- Covers the side edge of one roof slope on a hutch: the left edge, looking down from the ridge.
- Datum: the ridge, the underside of the roof deck, and the verge's outer plane.
- Deck and felt are 10.5 mm thick together. Their edge stops 15.5 mm inside the verge.
- The gable wall's face is 32 mm inside the verge and must not be touched.
- The slope falls at 21 degrees and meets its twin on a plumb face. The deck is 323 mm long, and its end must be covered.
- A ridge cap 9 mm thick rests on this piece, 20 mm above the datum. Its 2.5 x 25 mm screw enters 10 mm down the slope and 10 mm inside the verge.
- Full rain and sun. 12,000 a year.

Rain on the plywood's edge is what this piece prevents, so it wraps the edge instead of only facing it. It is cedar, 30 mm high and 25 mm thick, which leaves 7 mm to the wall.

A groove 11.5 mm high and 10 mm deep takes deck and felt with 1 mm of play in height and 0.5 mm at its floor. It runs right through, so the board is cut from one grooved moulding. Below it a 10 mm lip gives brads a hold up into the deck; above it 8.5 mm covers the felt's margin and carries the cap.

The ridge end is cut plumb to meet its twin. At 326 mm the other end passes the deck by 3 mm, with its outer face eased by 2 mm. That hides the deck's end from the side only: the groove is open at the eave, and would leave 9.5 mm of the plywood's width bare there. So the deck's corner is coated with bitumen paint before the board goes on, over its end and 15 mm back from it. Wood glue doesn't hold on this coat, so the glue in the groove stops short of it. A 1.7 mm pilot, 18.5 mm deep, takes the cap's screw without splitting the end. The board is dipped.

The model, in OpenSCAD:

```openscad
/*
Left barge board.

x runs down the slope from the ridge, y up through the roof, z in toward the wall.
The origin is at the board's mid-height and mid-thickness: 5 mm above the deck's
underside and 12.5 mm inside the verge.
*/

$fn = 96;
eps = 0.01;

DEPTH = 550;
PITCH = 21;
TAN = tan(PITCH);
OVERHANG = 32;
BARGE_L = 326;
BARGE_H = 30;
BARGE_T = 25;
BARGE_LIP = 10;
BARGE_GROOVE = 10;
DECK_T = 9;
FELT_T = 1.5;
ROOF_T = DECK_T + FELT_T;
BARGE_PLAY = 1;
EASE_L = 6;
EASE = 2;
ROOF_D = DEPTH + 2 * OVERHANG;
CAP_T = 9;
CAP_SCREW_X = 10;
CAP_SCREW_Z = ROOF_D / 2 - 10;
SMALL_PILOT = 1.7;
CAP_SCREW = 25;

inward = 1;

// The stick, with a slanted crosscut at its upper end
module board() {
    linear_extrude(BARGE_T, center = true)
        polygon([
            [BARGE_LIP * TAN, -BARGE_H / 2],
            [BARGE_L, -BARGE_H / 2],
            [BARGE_L, BARGE_H / 2],
            [-(BARGE_H - BARGE_LIP) * TAN, BARGE_H / 2]
        ]);
}

// Groove for the roof. It is open at the eave, so the deck's corner is coated with
// bitumen paint before the board goes on: over its end and 15 mm back from it
module groove() {
    translate([-BARGE_L, BARGE_LIP - BARGE_H / 2, inward * BARGE_T / 2 - BARGE_GROOVE])
        cube([2 * BARGE_L + eps, ROOF_T + BARGE_PLAY, 2 * BARGE_GROOVE]);
}

// Eased corner at the lower end
module ease() {
    run = eps * EASE_L / EASE;  // keeps the slope where the cutter overlaps the faces
    rotate([90, 0, 0])
        linear_extrude(2 * BARGE_H, center = true)
            polygon([
                [BARGE_L - EASE_L - run, -inward * (BARGE_T / 2 + eps)],
                [BARGE_L + run, -inward * (BARGE_T / 2 + eps)],
                [BARGE_L + run, -inward * (BARGE_T / 2 - EASE - eps)]
            ]);
}

// Pilot hole for the cap screw
module pilot() {
    translate([CAP_SCREW_X, BARGE_H / 2 + eps, inward * ((ROOF_D - BARGE_T) / 2 - CAP_SCREW_Z)])
        rotate([90, 0, 0])
            cylinder(h = CAP_SCREW - CAP_T + 2.5 + eps, d = SMALL_PILOT);
}

difference() {
    board();
    groove();
    ease();
    pilot();
}
```
